Two of these pawls, facing each other, lock a drawn-out server on its rail. Each pivots on the inner member and butts against a fixed fin. From the pivot, x runs toward the fin and z toward the fin's side (mm).

- Pivot: 4 mm shoulder, 2.48 long.
- Fin: end face at x 20 to 20.8, z 4.8 to 6.01.
- When the fin arrives from the pivot's side, the pawl must give way and snap back.
- Release: a link at x −34 supports the pawl at z −3.0 and lifts it there by 3.5. The pawl must then clear the fin.
- Spring leg: presses toward +z at x 12.4, z 1.35.
- Load: 300 N along x from the fin.
- One piece for both places.
- Dry indoor air; 200,000 a year.

A flat lever does all of this, and turned round it serves the other place too. It is blanked from 2.28 mm DC01, which leaves 0.2 mm on the shoulder, and case-hardened for the nose and the tail's rubbing end.

The nose ends square at x 20 and reaches z 6.2, past the whole thickness of the fin. Its upper edge slopes down toward the pivot, so an arriving fin presses it aside. The load passes above the pivot and turns the nose further in; the tail then rests on the link with about 300 × 5.4 / 34 = 48 N.

The tail is 34 mm long with a 1.5 mm radius at its end. A lift of 3.5 mm lowers the nose by 3.5 × 20 / 34 = 2.1 mm. It overlaps the fin by 1.4 mm, so it clears.

The hub's 4.4 mm radius leaves 2.3 mm round the hole. The underside is relieved toward the nose, so only the tip of the spring's leg touches.

The part in CadQuery (millimetres):

```python
"""Pawl."""

import cadquery as cq

PAWL_T = 2.28
RUN = 0.2
STOP_X = (32, 46)
STOP_Z = 6.2
NOSE_GAP = STOP_X[1] - STOP_X[0] + 0.8
PAWL_Z = 1.4
HUB = 4.4
PAWL_NOSE = 20
PAWL_BITE = 1.4
PAWL_TAIL = (-34, -1.5)
PAWL_TIP = 1.5
PAWL_REACH = NOSE_GAP / 2 + PAWL_NOSE
POST_Z = -0.3
LOCK_SPRING = (0.9, 2.6, 360, 15, 15)
SHOULDER = 4

seat = POST_Z + LOCK_SPRING[1] + LOCK_SPRING[0] / 2 - PAWL_Z  # the spring presses here with the tip of its leg only
tip = PAWL_REACH - LOCK_SPRING[3]
top, under = STOP_Z + PAWL_BITE - PAWL_Z, PAWL_TAIL[1] - PAWL_TIP + 0.3

arm = (
    cq.Workplane("XZ")
    .polyline([(0, HUB - 0.1), (PAWL_NOSE, top), (PAWL_NOSE, top - 3), (tip + 0.6, seat), (11, seat), (2.5, -3.5), (-3, under),
               (PAWL_TAIL[0], under), (PAWL_TAIL[0], PAWL_TAIL[1] + PAWL_TIP - 0.1)])
    .close()
    .extrude(PAWL_T / 2, both=True)
)
arm = (
    arm.edges("|Y")
    .edges(cq.selectors.BoxSelector((10, -PAWL_T, seat - 0.5), (PAWL_NOSE + 1, PAWL_T, top - 2.5)))
    .fillet(1)
)
arm = arm.edges("|Y").edges(">Z").fillet(0.2)

hub = cq.Workplane("XZ").circle(HUB).extrude(PAWL_T / 2, both=True)
tail = cq.Workplane("XZ").moveTo(*PAWL_TAIL).circle(PAWL_TIP).extrude(PAWL_T / 2, both=True)
bore = cq.Workplane("XZ").circle((SHOULDER + RUN) / 2).extrude(PAWL_T, both=True)

pawl = arm.union(hub).union(tail).cut(bore)

result = pawl
```
